- Gives the waving arm of a dressed mannequin its shape from shoulder to wrist. A tube inside carries hand and flag.
- Datum: where the shoulder axis crosses the tube's axis, with the arm hanging.
- Hub: a 36 mm boss enters from the body side and ends 17 mm beyond the tube's axis. Its 64 mm disc stays outside, with its face 46 mm inboard, and has three M4 screws on a 26 mm radius, one straight up.
- The hub's end screw, with a 20 mm washer, is driven from the outer side. So are two M5 set screws, 13 mm above and below it, that clamp the tube in the hub.
- Tube: 20 mm, pushed up from below once the hub is in.
- The hand begins 513 mm below the datum. The two must not touch, at 60 °C either.
- The shirt sleeve is 83 x 109 mm inside at the wrist and 93 x 138 at the elbow.
- Swings up to 40 times a minute. 150 a year.

Since tube and hub take the loads, this is a light cover, and every gram of it is swung. It is rotationally moulded in HDPE with a wall of only 2.5 mm: hollow, slightly bent at the elbow and in one piece.

A flat 45 mm inboard of the tube gives the hub a true seat. It has a 37 mm hole for the boss and three 6 mm holes for rivet nuts, whose 1 mm heads make up the distance to the disc. Opposite, a 32 mm hole lets washer, set screws and tool through; the set screws reach 15.5 mm from the axis and so decide its size. The sleeve hides it.

The lower end has a 20.5 mm hole that steadies the shell on the tube. It stops at 503 mm, 10 mm short of the hand. Moulding scatter of 1% takes 5 of that and a hot day about 3. The rims of both flats are rounded to 7 mm.

CAD program (CadQuery, mm):

```python
"""Right arm."""

import math
import cadquery as cq

WALL, THIN_WALL, EDGE_R = 3, 2.5, 7  # moulded shells; head and arms are thinner
ARM_CAP = ((38, -40, 46, -16, 96, 2.1, 0), (52, -27, 28, 18, 94, 2, 0), (59, -11, 9, 60, 80, 2, 0))  # the sleeve lies on these
ARM = (  # the right one, from the shoulder's axis
    (-513, -25, 29, -21, 21, 2.2, 0), (-483, -26, 27, -21, 21, 2.2, 0), (-440, -35, 26, -27, 25, 2.1, 0), (-350, -52, 28, -36, 33, 2, 0),
    (-285, -58, 26, -35, 33, 2, 0), (-200, -60, 36, -39, 34, 2, 0), (-115, -58, 48, -42, 38, 2.1, 0), (-65, -56, 54, -44, 56, 2.2, 0),
    (-20, -56, 64, -44, 78, 2.2, 0), (15, -49, 58, -37, 90, 2.2, 0), *ARM_CAP)
ARM_FLAT = 45
ARM_END_Z = -503
RIVET_NUT_HOLE = 6
HUB_SCREW_R = 26
ARM_HUB_HOLE, ARM_ACCESS_HOLE, ARM_SPAR_HOLE = 37, 32, 20.5


def blend(rows, step):
    """Sections about a step apart, on curves that pass through the rows and never overshoot them."""
    spans = [math.hypot(b[0] - a[0], max(abs(v - u) for u, v in zip(a[1:5], b[1:5]))) for a, b in zip(rows, rows[1:])]
    rates = [[(v - u) / h for u, v in zip(a, b)] for a, b, h in zip(rows, rows[1:], spans)]
    slopes = [rates[0], *([2 * p * q / (p + q) if p * q > 0 else 0 for p, q in zip(a, b)] for a, b in zip(rates, rates[1:])), rates[-1]]
    out = []
    for k, h in enumerate(spans):
        count = max(1, round(h / step))
        for t in (i / count for i in range(count)):
            out.append([(1 + 2 * t) * (1 - t) ** 2 * a + t * (1 - t) ** 2 * h * p + t * t * (3 - 2 * t) * b + t * t * (t - 1) * h * q
                        for a, b, p, q in zip(rows[k], rows[k + 1], slopes[k], slopes[k + 1])])
    return [*out, rows[-1]]


def section(row, turns):
    """The points of one level section at the given angles from the front."""
    z, x0, x1, y0, y1, n, taper = row
    spokes = [(math.cos(t), math.sin(t), (abs(math.cos(t)) ** n + abs(math.sin(t)) ** n) ** (-1 / n)) for t in turns]
    return [cq.Vector((x0 + x1 + (x1 - x0) * r * c) / 2, (y0 + y1 + (y1 - y0) * r * s * (1 - taper * r * c)) / 2, z) for c, s, r in spokes]


def moved_out(grid, amount):
    """Each point of a grid of sections, moved along the surface's normal by amount."""
    last, count = len(grid) - 1, len(grid[0])
    return [[p + (ring[(j + 1) % count] - ring[j - 1]).cross(grid[min(i + 1, last)][j] - grid[max(i - 1, 0)][j]).normalized() * amount
             for j, p in enumerate(ring)] for i, ring in enumerate(grid)]


def body(rows, grow=0, step=30, count=24):
    """A smooth solid through the rows, grown (or shrunk, for a room) square to its surface."""
    turns = [math.tau * k / count - math.pi for k in range(count)]
    grid = moved_out([section(row, turns) for row in blend(rows, step)], grow)
    for end in (0, -1):
        level = sum(p.z for p in grid[end]) / count
        grid[end] = [cq.Vector(p.x, p.y, level) for p in grid[end]]
    wires = [cq.Wire.assembleEdges([cq.Edge.makeSpline(ring, periodic=True, parameters=list(range(count + 1)))]) for ring in grid]
    return cq.Workplane(obj=cq.Solid.makeLoft(wires))


FAR = 2000


def arm_form(wall=0):
    """The arm's outside, or the room inside a wall, with the rims of its flats rounded."""
    room = cq.Workplane(origin=(-FAR, -FAR, ARM_END_Z + wall)).box(
        2 * FAR, FAR + ARM_FLAT - wall, FAR - ARM_END_Z - wall, centered=False)
    return body(ARM, -wall, 16, 28).intersect(room).faces("%PLANE").edges().fillet(EDGE_R - wall)


def pierce(places, diameter):
    """Holes through a shell's wall, centred on places on its outer face."""
    return places.cylinder(4 * WALL + diameter / 2, diameter / 2)


ARM_FACE = cq.Plane(origin=(0, ARM_FLAT, 0), xDir=(0, 0, 1), normal=(0, 1, 0))

result = (
    arm_form()
    .cut(arm_form(THIN_WALL))
    .cut(pierce(cq.Workplane(ARM_FACE), ARM_HUB_HOLE))
    .cut(pierce(cq.Workplane(ARM_FACE).polarArray(HUB_SCREW_R, 0, 360, 3), RIVET_NUT_HOLE))
    .cut(pierce(cq.Workplane("XZ", origin=(0, ARM[8][3] + 2, 0)), ARM_ACCESS_HOLE))
    .cut(pierce(cq.Workplane("XY", origin=(0, 0, ARM_END_Z)), ARM_SPAR_HOLE))
)
```
